A floor-standing welding robot turns on this foot, which also houses its cable connections. Measure from the turning axis at floor level, x to the rear. Three M16 bolts hold it at (−245, 0) and (190, ±185), on a plinth top of 720 × 500 mm. On the axis, a 120 mm bearing and the wear ring below it fit a neck from z 128 to 151. Eight M10 screws on a 94 mm circle rise through the neck into a fixed gear, beside a 10 mm dowel at (47, 0). Cables pass up the middle in a bundle of about 40 mm. Two 20 mm stop pins stand at (−190, ±56), seated at z 97. A connector plate 284 mm wide slopes down at the rear from (258, z 184) to (352, z 80), and a sheet closes the underside. Two 25 mm guide sleeves in the plinth locate the rear lugs. Under the deck, an M5 screw at (0, 48) holds the earth wire, and an M6 screw at (127, −123) holds a clip for the 35 mm harness, which runs at z 28. A calibration tool screws to the deck with M8 at (−198, 0) and (75, ±175). The arm tilts the foot with up to 2.5 kN m and twists it with 1.1 kN m, amid spatter and dust. We need 1,200 a year.

The foot has to be stiff and hollow, with bosses at many heights, which suits a sand casting in ductile iron round one core. Walls are about 10 mm, but the sides of the connection box thicken from 12 mm at the sole to 22 mm, to take the connector plate's screws. Six ribs run out under the deck from the neck.

Only three lugs touch the floor. They are milled at z 0 while the rest of the sole stays 8 mm up, so an uneven plinth can't rock it. In the worst direction one bolt holds the tilt alone, 340 mm from the line through the other two: 2,500 / 0.34 = 7.4 kN, which is light work for M16.

The neck is cored to about 62 mm for the cables. That leaves 9 to 10 mm of iron inside the M10 holes. The neck's outside is milled in the same setting as its top face, and has a ramp for the rings.

Each stop pin seat is 30 mm deep with a 10 mm hole below, for driving out a bent pin. A rib under the seat reaches down to z 48, so the hole is drilled 20 mm deep, right through the rib, and comes out at z 47. At 11 mm it would end at z 56, still 8 mm inside the rib, and no punch could get at the pin. The hole parts only the lowest 10 mm of the rib, below the seat's boss. The rear lugs have 25 mm bores for guide sleeves.

The part in CadQuery (millimetres):

```python
"""Base."""

import math
import cadquery as cq


def polar(r, angle, about=(0, 0)):
    return about[0] + r * math.cos(math.radians(angle)), about[1] + r * math.sin(math.radians(angle))


def ring(r, count, first=0):
    return [polar(r, first + 360 * k / count) for k in range(count)]


DRAFT = math.tan(math.radians(1.5))
STOCK = 2.5  # on cast faces that are machined
REAM = 0.15  # what a reamer takes off the drilled hole
LEAD = 0.5  # lead-in chamfer of seats and shaft ends
PLAY = 0.04
MARK_D = 2.5  # two drill marks face each other across every axis when it stands at its calibration angle
PITCHES = {3: 0.5, 4: 0.7, 5: 0.8, 6: 1, 8: 1.25, 10: 1.5, 12: 1.75}  # ISO 261
CLEAR = {3: 3.4, 4: 4.5, 5: 5.5, 6: 6.6, 8: 9, 10: 11}  # ISO 273
BEARINGS = {"RB12025": (120, 180, 25)}
BASE_R, BASE_WALL, SOLE_Z, DECK_Z, CROWN_Z = 219, 10, 8, 92, 103
FLOOR_HOLES, FLOOR_HOLE_D, LUG_R, LUG_Z = [(-245, 0), (190, -185), (190, 185)], 18, 22 + 0, 33  # M16 floor bolts
FLOOR_HOLE_D, LUG_R, LUG_Z = 18, 22, 33
FOOTPRINT_Y, GUIDE_SLEEVE_D = 225, 25
BOX_X, BOX_Y, BOX_TOP, BOX_EAVE = (186, 354), 148, (218, 258, 184), 80
SLOPE_ANGLE = math.degrees(math.atan2(BOX_TOP[2] - BOX_EAVE, BOX_X[1] - 2 - BOX_TOP[1]))
SLOPE = cq.Plane((BOX_TOP[1], 0, BOX_TOP[2]), (1, 0, 0), (0, 0, 1)).rotated((0, SLOPE_ANGLE, 0))  # x runs down the slope
PLATE_SCREWS = [(x, y) for x in (20, 72, 124) for y in (-132, 132)]
STOP_PINS = [(-190, -56), (-190, 56)]
STOP_D = 20
STOP_SHANK = 30
STOP_SEAT = 97
TOOL_HOLES = [(-198, 0), (75, -175), (75, 175)]  # for the calibration tool
EARTH_AT = (0, 48)
CLIP_AT = (127, -123)
HARNESS_Z = 28
HARNESS_D = 35
CLIP_Z = HARNESS_Z + HARNESS_D / 2 + 2
NECK_BORE = 62
NECK_FOOT = 84
WEAR_Z = 128
NECK_TOP = 151
NECK_SEAT = BEARINGS["RB12025"][0] - PLAY
FLOOR_SCREWS = [*(polar(BASE_R - 7, a) for a in (75, 115, 155, 205, 245, 285)), *((x, s * y) for x, y in ((160, 160), (255, 141), (344, 138)) for s in (-1, 1)), (347, 0)]
NECK_SCREWS, NECK_DOWEL = ring(47, 8, 22.5), [(47, 0)]
RING_D = 218


def outline(circles, grow=0, z=0):
    """The closed line round circles (x, y, radius) that follow each other anticlockwise."""
    line = cq.Workplane("XY", origin=(0, 0, z))
    if len(circles) == 1:
        x, y, r = circles[0]
        return line.moveTo(x, y).circle(r + grow)
    pairs = list(zip(circles, circles[1:] + circles[:1]))
    ways = [math.degrees(math.atan2(b[1] - a[1], b[0] - a[0]) - math.acos((a[2] - b[2]) / math.dist(a[:2], b[:2]))) for a, b in pairs]
    line = line.moveTo(*polar(circles[0][2] + grow, ways[-1], circles[0]))
    for k, (a, b) in enumerate(pairs):
        turn = (ways[k] - ways[k - 1]) % 360
        middle, end = [polar(a[2] + grow, ways[k - 1] + turn * f, a) for f in (0.5, 1)]
        line = line.threePointArc(middle, end).lineTo(*polar(b[2] + grow, ways[k], b))
    return line.close()


def box_plan(x0, x1, y0, y1, r):
    return [(x0 + r, y0 + r, r), (x1 - r, y0 + r, r), (x1 - r, y1 - r, r), (x0 + r, y1 - r, r)]


def flipped(points):
    """The same points seen from the other side."""
    return [(x, -y) for x, y in points]


def lofted(sections):
    """A solid through sections (height, circles, grow)."""
    return cq.Workplane(obj=cq.Solid.makeLoft([outline(circles, grow, h).val() for h, circles, grow in sections], True))


def slab(circles, start, end, edge=0, grow=0):
    """A cast block on an outline, drafted from start to end, its far edge rounded."""
    small = grow - DRAFT * abs(end - start)
    block = lofted(sorted([(start, circles, grow), (end, circles, small)], key=lambda s: s[0]))
    if edge:
        block = block.edges(">Z" if end > start else "<Z").fillet(edge)
    return block


def spun(points):
    """A solid of revolution about the z axis from points (radius, height)."""
    return cq.Workplane("XZ").polyline(points).close().revolve(360, (0, 0, 0), (0, 1, 0))


def level(z, up=1):
    return cq.Plane((0, 0, z), (1, 0, 0), (0, 0, up))


def sunk(plane, points, profile):
    """The tools for holes with the profile (radius, depth) at each point of a face."""
    tool = spun([(r, -z) for r, z in profile]).val()
    return cq.Workplane(plane).pushPoints(points).eachpoint(lambda at: tool.moved(at), True)


def drilled(plane, points, d, depth, over=1):
    """over: how far above the face the tool cuts too."""
    return sunk(plane, points, [(0, -over), (d / 2, -over), (d / 2, depth), (0, depth + 0.18 * d)])


def tapped(plane, points, d, depth, over=1):
    """A thread at its major diameter; the core runs on below it."""
    core, deep = d - PITCHES[d], depth + 2 * PITCHES[d]
    return sunk(plane, points, [(0, -over), (d / 2, -over), (d / 2, depth), (core / 2, depth), (core / 2, deep), (0, deep + 0.18 * core)])


def reamed(plane, points, d, depth, over=1):
    """H7 to the depth, with a lead-in."""
    pilot = d - REAM
    return sunk(plane, points, [(0, -over), (d / 2 + 0.3, -over), (d / 2 + 0.3, 0), (d / 2, 0.3), (d / 2, depth),
                                (pilot / 2, depth), (pilot / 2, depth + 1), (0, depth + 1 + 0.18 * pilot)])


def bored(plane, points, d, depth, fit=True, over=1):
    """A flat-bottomed bore; a fit is H7 and has a lead-in."""
    mouth = [(0, 0), (d / 2 + LEAD, 0), (d / 2, LEAD)] if fit else [(0, -over), (d / 2, -over)]
    return sunk(plane, points, [*mouth, (d / 2, depth), (0, depth)])


def ramped(plane, d, depth):
    """A 30 degree lead-in at the end of a spigot about the face's origin."""
    r, wide = d / 2, depth * math.tan(math.radians(30))
    return sunk(plane, [(0, 0)], [(r - wide, 0), (r + 0.2 * wide, 0), (r + 0.2 * wide, 1.2 * depth)])


def marked(plane, points, over=1):
    return drilled(plane, points, MARK_D, 1, over)


def box_sections(grow):
    x0, x1 = BOX_X
    return [(SOLE_Z, box_plan(x0 - 20, x1, -BOX_Y, BOX_Y, 6), grow), (BOX_EAVE, box_plan(x0, x1 - 2, 2 - BOX_Y, BOX_Y - 2, 6), grow),
            (BOX_TOP[2], box_plan(*BOX_TOP[:2], 5 - BOX_Y, BOX_Y - 5, 6), grow)]


DECK_PLAN = [(0, 0, BASE_R), (205, -126, 20), (205, 126, 20)]
LUG_R, LUG_Z = 22, 33


def base_outside():
    neck = (
        cq.Sketch()
        .polygon([(0, DECK_Z - 2), (BASE_R - 11, DECK_Z - 2), (BASE_R - 14, DECK_Z + 1), (72, CROWN_Z), (71, WEAR_Z + STOCK),
                  (63.2, WEAR_Z + STOCK + 1), (62.5, NECK_TOP + STOCK), (0, NECK_TOP + STOCK), (0, DECK_Z - 2)])
        .vertices(cq.selectors.NearestToPointSelector((72, CROWN_Z, 0)))
        .fillet(8)
    )
    base = (
        slab(DECK_PLAN, SOLE_Z, DECK_Z, edge=7)
        .union(cq.Workplane("XZ").placeSketch(neck).revolve(360, (0, 0, 0), (0, 1, 0)))
        .union(lofted(box_sections(0)))
        .union(slab([(0, 40 - FOOTPRINT_Y, 40), (190, -178, 22), (343, -140, 13), (343, 140, 13), (190, 178, 22), (0, FOOTPRINT_Y - 40, 40)], SOLE_Z, SOLE_Z + 13, edge=3))  # foot flange
    )
    for x, y in FLOOR_HOLES:
        base = base.union(slab([(x, y, LUG_R), (0.8 * x, 0.8 * y, LUG_R + 12)], SOLE_Z, LUG_Z + 1, edge=3))
        base = base.union(slab([(x, y, LUG_R - 1)], SOLE_Z, -STOCK))
    for x, y in STOP_PINS:
        base = base.union(slab([(x, y, 15)], DECK_Z - 4, STOP_SEAT + 1))
    return base


def base_room():
    """The hollow under the deck and in the connection box, less the ribs."""
    under, back = DECK_Z - BASE_WALL, BOX_X[1] - BASE_WALL
    room = (
        slab(DECK_PLAN, SOLE_Z, under, edge=6, grow=-BASE_WALL)
        .union(spun([(62, under - 2), (BASE_R - 22, under - 2), (BASE_R - 22, under + 1), (66, CROWN_Z - BASE_WALL)]))
        .union(slab([(0, 0, NECK_BORE / 2 + 2)], under - 4, NECK_TOP + 30))
        .union(lofted([(SOLE_Z, box_plan(170, back, -136, 136, 8), 0), (BOX_EAVE - 6, box_plan(196, back - 2, -124, 124, 8), 0), (BOX_TOP[2] - BASE_WALL, box_plan(228, 252, -122, 122, 8), 0)]))
        .union(slab(box_plan(BOX_TOP[1] + 4, back - 4, -121, 121, 8), BOX_EAVE - 12, BOX_TOP[2] + 20))  # window behind the connector plate
        .union(slab(DECK_PLAN, SOLE_Z, -25, grow=-BASE_WALL))
        .union(slab(box_plan(170, back, -136, 136, 8), SOLE_Z, -25))
    )
    for angle in (-44, 44, -105, 105, -163.6, 163.6):
        room = room.cut(slab([(*polar(60, angle), 5), (*polar(250, angle), 5)], CROWN_Z, 48, edge=2))
    for x, y in STOP_PINS:
        room = room.cut(slab([(x, y, 19), (1.08 * x, 1.08 * y, 18)], DECK_Z - 3, 58, edge=3))
    room = room.cut(slab([(*CLIP_AT, 11)], CROWN_Z, CLIP_Z - 0.5, edge=2))  # for the harness clip
    for x, y in TOOL_HOLES:
        room = room.cut(slab([(x, y, 10), (1.1 * x, 1.1 * y, 10)], DECK_Z - 3, 73, edge=3))
    for x, y in FLOOR_SCREWS:
        room = room.cut(slab([(x, y, 7.5)], SOLE_Z, 26, edge=3))
    return room


result = (
    base_outside()
    .cut(base_room())
    .cut(cq.Workplane(level(0, -1)).pushPoints(FLOOR_HOLES).circle(LUG_R + 2).extrude(STOCK + 1))
    .cut(outline(box_plan(BOX_X[1] + 1, BOX_X[1] + 14.5, -36, 36, 6.2), z=SOLE_Z - 1).extrude(15))  # where the gate is milled off
    .cut(bored(level(NECK_FOOT - 1, -1), flipped([*NECK_SCREWS, EARTH_AT]), 17.5, 1, fit=False, over=6))
    .cut(tapped(level(NECK_FOOT, -1), flipped([EARTH_AT]), 5, 11))
    .cut(bored(level(CLIP_Z - 0.5, -1), flipped([CLIP_AT]), 24, 0.5, fit=False))
    .cut(tapped(level(CLIP_Z, -1), flipped([CLIP_AT]), 6, 12))
    .cut(tapped(level(SOLE_Z, -1), flipped(FLOOR_SCREWS), 5, 10))
    .cut(bored(level(0, -1), flipped(FLOOR_HOLES[1:]), GUIDE_SLEEVE_D, 6))  # for the floor's guide sleeves
    .cut(drilled(level(0, -1), flipped(FLOOR_HOLES), FLOOR_HOLE_D, LUG_Z + 3))
    .cut(cq.Workplane(level(NECK_TOP)).circle(70).extrude(STOCK + 1))
    .cut(cq.Workplane(level(WEAR_Z)).circle(86).circle(NECK_SEAT / 2).extrude(NECK_TOP - WEAR_Z))  # seat of the wear ring and the turning bearing
    .cut(ramped(level(NECK_TOP), NECK_SEAT, 1.5))
    .cut(drilled(level(NECK_TOP), NECK_SCREWS, CLEAR[10], NECK_TOP - NECK_FOOT + 2))
    .cut(reamed(level(NECK_TOP), NECK_DOWEL, 10, 14))
    .cut(bored(level(LUG_Z + 1), FLOOR_HOLES, 32, 1, fit=False))
    .cut(bored(level(STOP_SEAT + 1), STOP_PINS, 32, 1, fit=False))
    .cut(bored(level(STOP_SEAT), STOP_PINS, STOP_D, STOP_SHANK))
    .cut(drilled(level(STOP_SEAT - STOP_SHANK), STOP_PINS, 10, 20))  # right through the rib, so that a bent pin can be driven out
    .cut(tapped(level(DECK_Z + 2), TOOL_HOLES, 8, 12, over=3))
    .cut(marked(level(CROWN_Z - 4), [(0, -RING_D / 2 - 4)], 2))
    .cut(tapped(SLOPE, PLATE_SCREWS, 5, 10))
)
```
